A V-belt runs just above a mower's deck, from the engine's pulley to a generator. Cover it, so that fingers and clippings stay out. Measure along the belt from the crankshaft, and up from the deck.

- Engine pulley: 99 across, between heights 11 and 27; its 44 mm hub rises to 36.
- Engine: its underside is at height 40 and covers a radius of 88. It stands on 24 mm posts, 71.8 along and 71.8 to each side.
- Generator: a bridge, 119 wide and 47 high inside, starts at 214. To tension the belt it slides up to 24 toward the engine and 15 away.
- Generator pulley: centred at 269, 67 across and up to height 27; its 36 mm hub rises to 39. It slides with the bridge.

The deck shakes and gets wet. 400 a year.

The guard is a tunnel between engine and bridge. Its walls stand 114 apart outside: 6 mm from the engine's pulley, 2.8 from the posts, and 2.5 inside the bridge.

It is 37 high, so it passes under the engine and into the bridge. The roof starts only at 60, clear of the engine's hub, which rises 0.5 above the roof's inside. The engine's own underside covers the rest and overlaps by 28. The walls run back to 55 behind the crankshaft, past the pulley.

From 60 back the walls stand straight, up to 37, which leaves 3 under the engine. Cut off below the roof's bends, at 32.5, they would leave a 7.5 slot, 6 from the pulley.

Left open, the rear would let a hand in: it is 111 wide and 40 high, with the pulley only 38.5 in from the engine's edge. A cap of the same sheet closes it, 109 wide, from 4.5 to 37 above the deck and 5.5 behind the pulley. It is a piece of its own and needs its own drawing; the program below builds the guard, with the holes for the cap's screws. Its two ears reach 20 in between the walls; outside them, on the rivet nuts' heads, they would pass the rear posts by only 0.3. An M5 x 12 screw through each wall, 45 behind the crankshaft and 20.75 up, goes into a rivet nut in a 7 mm hole in the ear, over 10 clear of the pulley, with threadlocker against the shaking. The cap goes on after the belt, and ties together the walls' ends, which otherwise stand free for 115.

The front end is at 225. With the bridge fully in, the generator's hub comes to 227, so it can go no further. With the bridge fully out, a 4 mm gap opens; that is the price.

Above the roof the guard needs the bridge's help: wherever the bridge stands, its mouth leaves a slot 10 high, and the generator's hub turns 37 inside it, where ISO 13857 asks for 80. I ask the bridge's designer for a strip 112 long and 7 high, welded under the bridge's roof, right at the mouth; that leaves 3 above the guard. The guard must not be used without this strip and the cap.

Two feet at 145, each with a 9 mm hole for an M8 bolt, hold it. Elsewhere the walls end 4.5 above the deck. I use 1.5 mm S235, laser-cut with four bends, and two more in the cap, and powder-coat both before the rivet nuts go in.

The part in FreeCAD (millimetres):

```python
"""Belt guard. A tunnel from under the engine's foot into the bridge; its walls run on past the engine's pulley, and take the screws of a separate cap."""

import FreeCAD as App
import Part
from FreeCAD import Vector

SIDES = (-1, 1)  # left, right
THIN = 1.5
M8_HOLE = 9
GUARD_HALF, GUARD_H, GUARD_Y, GUARD_ROOF, GUARD_FOOT, GUARD_BOLT = 57, 37, (-55, 225), 60, (82, 40), (70, 145)  # along the belt, from the crankshaft
CAP_SCREW_Y, M5_HOLE = -45, 5.5  # for the screws of the rear's cap

GUARD_HOLES = [(s * GUARD_BOLT[0], GUARD_BOLT[1]) for s in SIDES]


def hat(half, foot, height, t, y):
    """A sheet that arches over the belt, on two feet, between two places along y; half is taken to the middle of its walls."""
    inner, outer = half - t / 2, half + t / 2
    right = [(outer, height), (outer, t), (foot, t), (foot, 0), (inner, 0), (inner, height - t)]
    points = [Vector(x, y[0], z) for x, z in right + [(-x, z) for x, z in reversed(right)]]
    sheet = Part.Face(Part.makePolygon(points + points[:1])).extrude(Vector(0, y[1] - y[0], 0))

    # bends: t inside, 2 * t outside
    bends = [e for e in sheet.Edges
             if abs(e.Vertexes[0].Y - e.Vertexes[-1].Y) > 1e-3 and abs(e.CenterOfMass.x) < foot - 1e-3]
    outside = [e for e in bends if min(abs(e.CenterOfMass.z), abs(e.CenterOfMass.z - height)) < 1e-3]
    inside = [e for e in bends if min(abs(e.CenterOfMass.z - t), abs(e.CenterOfMass.z - height + t)) < 1e-3]
    sheet = sheet.makeFillet(2 * t, outside)
    inside = [e for e in sheet.Edges
              if any((e.CenterOfMass - i.CenterOfMass).Length < 1e-3 for i in inside)]
    return sheet.makeFillet(t, inside)


(foot, foot_l), (rear, front), bend = GUARD_FOOT, GUARD_Y, 3 * THIN
guard = hat(GUARD_HALF - THIN / 2, foot, GUARD_H, THIN, GUARD_Y)

for y, z in (((rear, GUARD_ROOF), (GUARD_H - bend, GUARD_H)), ((rear, GUARD_BOLT[1] - foot_l / 2), (0, bend)), ((GUARD_BOLT[1] + foot_l / 2, front), (0, bend))):
    guard = guard.cut(Part.makeBox(2 * foot, y[1] - y[0], z[1] - z[0], Vector(-foot, y[0], z[0])))

# straight walls behind the roof; a slit parts them from its bends
walls = [Part.makeBox(THIN, GUARD_ROOF - THIN - rear, GUARD_H - bend,
                      Vector(s * (GUARD_HALF - THIN / 2) - THIN / 2, rear, bend)) for s in SIDES]
guard = guard.fuse(walls).removeSplitter()

holes = [Part.makeCylinder(M5_HOLE / 2, 2 * foot, Vector(-foot, CAP_SCREW_Y, (bend + GUARD_H) / 2), Vector(1, 0, 0))]
holes += [Part.makeCylinder(M8_HOLE / 2, GUARD_H, Vector(x, y, -GUARD_H / 2)) for x, y in GUARD_HOLES]
guard = guard.cut(holes)

result = guard
Part.show(result)
```
